We need the fixed half of a lamp arm's swing hinge, 3,000 a year, for dry rooms.

It sits on a flat steel housing, backed by a 5 mm plate, and is held by two 3.5 mm rivets 22 mm apart. The datum is midway between them. The hinge pin runs parallel to the housing, in line with the rivets, 18 mm above it, and is just under 6 mm in diameter. Between the supports go the moving leaf, 32 mm long, and at each end a 0.5 mm bronze washer and a disc spring working at 0.8 mm. The springs push outward with 600 N; the pin's heads tie the supports together against that.

The arm's weight tips the pin lengthwise, which pulls one support away from the wall and pushes the other toward it with about 260 N, margin included.

One strip bent into a U gives both supports and the riveted floor in a single piece. The stack of leaf, washers and springs is 34.6 mm, so that is the distance between the lugs.

The 260 N pull bends the floor between lug and rivet. Over 7.5 mm, with the 3.6 mm rivet hole taken out of an 18 mm strip 2.5 mm thick, that is 1,950 / 15 = 130 MPa, so I choose S355 for margin. The lugs could not hold the springs alone: 600 N at 13 mm above the bend gives over 400 MPa. The pin's tie is therefore essential.

The blank is laser cut, bent with an inside radius of 2.5 mm, one thickness, and zinc plated. The lug tops are rounded at 9 mm about the pin. The 6 mm pin holes have to be in line, so they are finished together after bending.

The part in CadQuery (millimetres):

```python
"""Seat."""

import cadquery as cq

LEAF_W = 32
PIN_HOLE = 6
PIN_UP = 18
THRUST_T = 0.5
SPRING_H = 0.8
SEAT_W, SEAT_T, SEAT_RIVETS, RIVET_D, RIVET_PLAY = 18, 2.5, 22, 3.5, 0.1
RIVETS = [(s * SEAT_RIVETS / 2, 0) for s in (-1, 1)]
SEAT_L = LEAF_W + 2 * (THRUST_T + SPRING_H + SEAT_T)
BARREL_R = PIN_HOLE / 2

# Space between the lugs, with the inside radius of the bends
inside = (
    cq.Workplane("XY", origin=(0, 0, SEAT_T))
    .box(SEAT_L - 2 * SEAT_T, 2 * SEAT_W, PIN_UP + SEAT_W / 2, centered=(True, True, False))
    .edges("|Y and <Z")
    .fillet(SEAT_T)
)

rivet_holes = (
    cq.Workplane("XY", origin=(0, 0, -SEAT_T))
    .pushPoints(RIVETS)
    .circle((RIVET_D + RIVET_PLAY) / 2)
    .extrude(3 * SEAT_T)
)

# Round-topped lug outline with its pin hole, run the length of the seat
seat = (
    cq.Workplane("YZ", origin=(-SEAT_L / 2, 0, 0))
    .moveTo(-SEAT_W / 2, 0)
    .lineTo(SEAT_W / 2, 0)
    .lineTo(SEAT_W / 2, PIN_UP)
    .threePointArc((0, PIN_UP + SEAT_W / 2), (-SEAT_W / 2, PIN_UP))
    .close()
    .moveTo(0, PIN_UP)
    .circle(BARREL_R)
    .extrude(SEAT_L)
    .edges("|Y")
    .fillet(2 * SEAT_T)
    .cut(inside)
    .cut(rivet_holes)
)

result = seat
```
